On two corners of a mobile robot a laser scanner slides out through a notch in the skirt. The notch needs a removable lid.

Datum: the corner wall's outer face; X from the wall's middle, Z up from the floor.

- Notch: X ±52, from Z 202 up to the wall's top edge near Z 280.
- Four M4 threads in the wall at X ±60, Z 208 and 270.
- The flat part of the wall ends at X ±69.
- A window pane below reaches up to Z 188.
- The scanner looks out directly above Z 282; nothing may rise into its view.
- It takes only knocks from feet and trolleys. Indoors, same colour as the body.
- 120 a year; a fitter removes it with one hand tool.

A flat lid is enough, since the wall around the notch is flat and carries the threads. It is cut by laser from 2 mm DC01 and powder coated like the rest of the body. No bends means no tooling and no fit to adjust.

The width is 132 mm. That laps the notch by 14 mm on each side, which gives the screws their land, and stays 3 mm inside the flat of the wall. It reaches from Z 198 to 282: 4 mm of lap below the notch, 10 mm clear of the window pane, and level with the lower limit of the scanner's view.

Four 4.5 mm holes take M4 screws with some play for the coating. Corners have a 3 mm radius so they do not catch clothing.

The part in CadQuery (millimetres):

```python
"""Scanner cover, drawn lying flat: X from the wall's middle, Y up from the floor (the brief's Z), Z outward from the wall's outer face."""

import cadquery as cq


def quad(x, y, cx=0, cy=0):
    """The four corners of a rectangle about cx, cy."""
    return [(cx + x, cy - y), (cx + x, cy + y), (cx - x, cy + y), (cx - x, cy - y)]


SHEET = 2
SHELF_Z = 282
SCANNER_COVER_WIDTH = 132
SCANNER_COVER_Z = 198
SCANNER_COVER_SCREWS = quad(60, 31, 0, 239)
CLEAR = {3: 3.4, 4: 4.5, 5: 5.5, 6: 6.6, 8: 9, 10: 11, 12: 13.5, 16: 17.5}


result = (
    cq.Workplane("XY")
    .center(0, (SHELF_Z + SCANNER_COVER_Z) / 2)
    .rect(SCANNER_COVER_WIDTH, SHELF_Z - SCANNER_COVER_Z)
    .extrude(SHEET)
    .edges("|Z")
    .fillet(3)
    .faces(">Z")
    .workplane(origin=(0, 0, SHEET))
    .pushPoints(SCANNER_COVER_SCREWS)
    .hole(CLEAR[4])
)
```
